This piece joins a 60 mm stepper motor to a robot joint and centres the joint's strain-wave reducer on the motor. Heights are from the motor's face, angles from the first host screw. The motor offers a 36.01 mm pilot, 2 mm high, and four M3 threads on a 42.5 mm circle at 64° and its quarter turns. The reducer's circular spline, 70 h7, seats at 5 mm height and needs 8 mm of register, true to the pilot within 0.01 mm. Six M3 screws on a 62 mm circle, from 30°, hold the spline to the host; their heads, 5.5 mm wide and 3 mm high, point to the motor. Four M4 screws on a 77 mm circle fix the host. A 49.6 mm wave generator turns from 5.8 mm height up. Four M4 threads on a 50 mm square at 45°, open to the motor, are also asked for. The joint to the motor carries 0.83 N m and 85 N of thrust either way. Indoors; 3,000 a year.

Two registers true to each other within 0.01 mm decide the process: pilot bore and spline bore are turned in one chucking. 6061-T6 is light, cuts cleanly and takes a black anodised finish.

The cup is 85 mm across and 13.5 mm long, which leaves a 7.5 mm rim for the host's 4.5 mm holes. The spline bore is 70 H7. An undercut at its foot, 1 mm wide and 0.4 mm deep, clears the spline's corner and leaves room for the tool's 0.4 mm nose. It goes down into the floor. Out in the wall of a 13 mm cup, 2.5 mm wide, it would leave 13 − 5 − 2.5 − 0.5 = 5 mm of register behind the 0.5 mm lead-in, 3 mm short of the 8 mm asked for. A longer cup alone would not do: the spline's first 2.5 mm would still stand free in the undercut. With the undercut in the floor, a 13 mm cup would miss by the lead-in's 0.5 mm; this one gives 13.5 − 5 − 0.5 = 8 mm, from the spline's seat up.

The rim so stands 0.5 mm past the spline's register, and would hold a flat host off the spline. The host's designer is asked to step the host's face back 0.5 mm outside a 69 mm circle.

Six 7 mm holes go right through the 5 mm floor and take the spline's screw heads. Their edges reach a radius of 31 + 3.5 = 34.5 mm. That cuts into the undercut, but stays 0.5 mm inside the register's line, so they miss it. The thinnest wall beside them is the 1.5 mm to the recess.

The motor screws have to hide under the wave generator. A 52 mm recess, 2 mm deep, sinks their 1.65 mm heads below the floor and leaves a 3 mm web to clamp. At 1 N m the four clamp with 6,700 N, against 85 N of thrust, and hold about 21 N m by friction.

The M4 threads on the 50 mm square are tapped 4 mm deep, and so end within the 5 mm floor. Tapped deeper, they would let a long screw run into the spline, which it overlaps by 1.6 mm; here it jams at the thread's end first. Their drill goes on to 7 mm and breaks into the bore's wall, so they are drilled and tapped before boring.

CAD program (CadQuery, mm):

```python
"""Cup flange."""

import math
import cadquery as cq

EDGE = 0.3  # edge break
LEAD_IN = 0.5  # chamfer at fits
POINT = 140  # angle of a drill's point
TAP_DRILL = {2.5: 2.05, 3: 2.5, 4: 3.3}
CLEAR_HOLE = {2.5: 2.9, 3: 3.4, 4: 4.5}
MOUNT_SQUARE = 50
PILOT_D = 36
RIB_ANGLE = 45
CUP_D = 85
CUP_L = 13.5  # 8 of register between the spline's seat and the lead-in
CUP_BORE = 70
CUP_FLOOR = 5
UNDERCUT_W = 1  # in the floor, at the foot of the bore
UNDERCUT_H = 0.4
RECESS_D = 52
CUP_WEB = 3
RIM_PCD = 77
SPLINE_PCD = 62
SPLINE_HOLES = 6
SPLINE_HOLE_D = 7
SPLINE_ANGLE = 30
CUP_TAP = 4  # ends within the floor: a long screw jams short of the spline
CUP_DRILL = 6.4
CUP_TURN = -19  # against the motor's flats
CUP_SCREW_PCD = 42.5  # behind the wave generator


def tan(degrees):
    return math.tan(math.radians(degrees))


def turned(point, degrees):
    c, s = math.cos(math.radians(degrees)), math.sin(math.radians(degrees))
    return (point[0] * c - point[1] * s, point[0] * s + point[1] * c)


def pattern(point, count, start=0):
    return [turned(point, start + 360 * k / count) for k in range(count)]


def half_section(points):
    """A closed outline of (radius, z), to be revolved about z."""
    return cq.Workplane("XZ").polyline(points).close()


def blind_hole(d, depth, drill, drilled):
    """What a drill and the tap or reamer after it take out, from z = 0 up."""
    core = drill / 2
    return half_section([
        (0, 0), (d / 2, 0), (d / 2, depth), (core, depth), (core, drilled), (0, drilled + core / tan(POINT / 2)),
    ]).revolve(360, (0, 0, 0), (0, 1, 0))


def tapped_hole(size, tapped, drilled):
    return blind_hole(size, tapped, TAP_DRILL[size], drilled)


def level(z):
    return cq.Workplane("XY", origin=(0, 0, z))


MOUNT_HOLES = pattern((MOUNT_SQUARE / 2, MOUNT_SQUARE / 2), 4)
CUP_SCREWS = pattern((CUP_SCREW_PCD / 2, 0), 4, RIB_ANGLE)
CUP_SCREW_HOLES = [turned(p, -CUP_TURN) for p in CUP_SCREWS]
RIM_HOLES = pattern((RIM_PCD / 2, 0), 4)
SPLINE_HOLE_AT = pattern((SPLINE_PCD / 2, 0), SPLINE_HOLES, SPLINE_ANGLE)

outer, bore, recess, pilot = CUP_D / 2, CUP_BORE / 2, RECESS_D / 2, PILOT_D / 2
cup = half_section([
    (pilot + EDGE, 0), (outer - EDGE, 0), (outer, EDGE), (outer, CUP_L - EDGE), (outer - EDGE, CUP_L),
    (bore + LEAD_IN, CUP_L), (bore, CUP_L - LEAD_IN),
    (bore, CUP_FLOOR - UNDERCUT_H), (bore - UNDERCUT_W, CUP_FLOOR - UNDERCUT_H), (bore - UNDERCUT_W, CUP_FLOOR),  # undercut for the spline's corner
    (recess + EDGE, CUP_FLOOR), (recess, CUP_FLOOR - EDGE),
    (recess, CUP_WEB), (pilot, CUP_WEB), (pilot, EDGE),
]).revolve(360, (0, 0, 0), (0, 1, 0))

# M4 screws to the host
cup = cup.copyWorkplane(level(CUP_L)).pushPoints(RIM_HOLES).cskHole(CLEAR_HOLE[4], CLEAR_HOLE[4] + 2 * EDGE, 90)

# room for the heads of the spline's screws
cup = cup.copyWorkplane(level(CUP_FLOOR)).pushPoints(SPLINE_HOLE_AT).cskHole(SPLINE_HOLE_D, SPLINE_HOLE_D + 2 * EDGE, 90)

# M4 on a 50 square, from the motor's side; their drill breaks into the bore's wall; they stand empty
mount_hole = tapped_hole(4, CUP_TAP, CUP_DRILL)
for x, y in MOUNT_HOLES:
    cup = cup.cut(mount_hole.translate((x, y, 0)))

cup = cup.copyWorkplane(level(CUP_WEB)).pushPoints(CUP_SCREW_HOLES).hole(CLEAR_HOLE[3])

result = cup
```
